The job is to close the process side of a pressure sensor, in front of a stretched foil of nickel alloy 625 that is 0.075 mm thick and 32 mm free. With the foil's face as datum, a ring of 38 mm outside and 32 mm bore backs the foil, and cover, foil and ring are welded together round the rim. A tube, 6.35 mm outside with a 4.55 mm bore, is butt welded on the axis and ends 37.3 mm from the foil; a hand may push there with 100 N. Corrosive, chlorine-bearing gas fills the cover at up to 275 kPa, and the cover's bending under it may change the foil's tension by no more than 0.5%. The foil bows 0.032 mm towards the cover in use. The cover may hold 1.5 cm³ of gas. Yearly need: 3,000, for use at 0 to 50 °C.

Strength is easy here; stiffness sets the shape. Pressure bends the floor, which tilts the rim inwards and slackens the foil. The cover is 6.5 mm thick with a 1 mm recess, so 5.5 mm of floor remains. A 3 mm floor would bend about six times as much. The shift is estimated at 0.3% and has to be tested.

Alloy 625 bears the gas and expands with the foil, so the cover does not change the foil's tension with temperature.

The recess clears the foil's bow many times over and, with the bore, holds 0.93 cm³. Round it a flat land 3 mm wide, from 32 to 38 mm, clamps the foil and leaves depth for the weld. It is lapped, because the foil bears on it.

A stub 2 mm long repeats the tube's section, so the butt weld joins equal walls away from the thick floor. At the stub's root 100 N gives 166 MPa; annealed alloy 625 yields at about 410 MPa. The cover is turned from bar in two set-ups.

The part in FreeCAD (millimetres):

```python
"""Px cover. A shallow cup with a stub for the tube's weld. With its tube it holds 1.4 cm3. Its thick floor and the rim's weld, 2 mm deep, should keep the span within 0.3% at 275 kPa; that is an estimate, still to be tested."""

import FreeCAD as App
import Part
from FreeCAD import Vector

TUBE_D = 6.35
TUBE_BORE = 4.55
CAPSULE_D = 38
FOIL_D = 32
PX_T, PX_DEPTH, STUB_L = 6.5, 1, 2
EDGE = 0.2


def turned(*profile):
    """A section of (diameter, z) turned about z."""
    points = [Vector(d / 2, 0, z) for d, z in profile]
    face = Part.Face(Part.makePolygon(points + points[:1]))
    return face.revolve(Vector(0, 0, 0), Vector(0, 0, 1), 360)


result = turned((TUBE_BORE, -PX_T - STUB_L), (TUBE_D, -PX_T - STUB_L), (TUBE_D, -PX_T), (CAPSULE_D - 2 * EDGE, -PX_T), (CAPSULE_D, EDGE - PX_T),
                (CAPSULE_D, 0), (FOIL_D, 0), (FOIL_D, -PX_DEPTH), (TUBE_BORE, -PX_DEPTH))
Part.show(result)
```
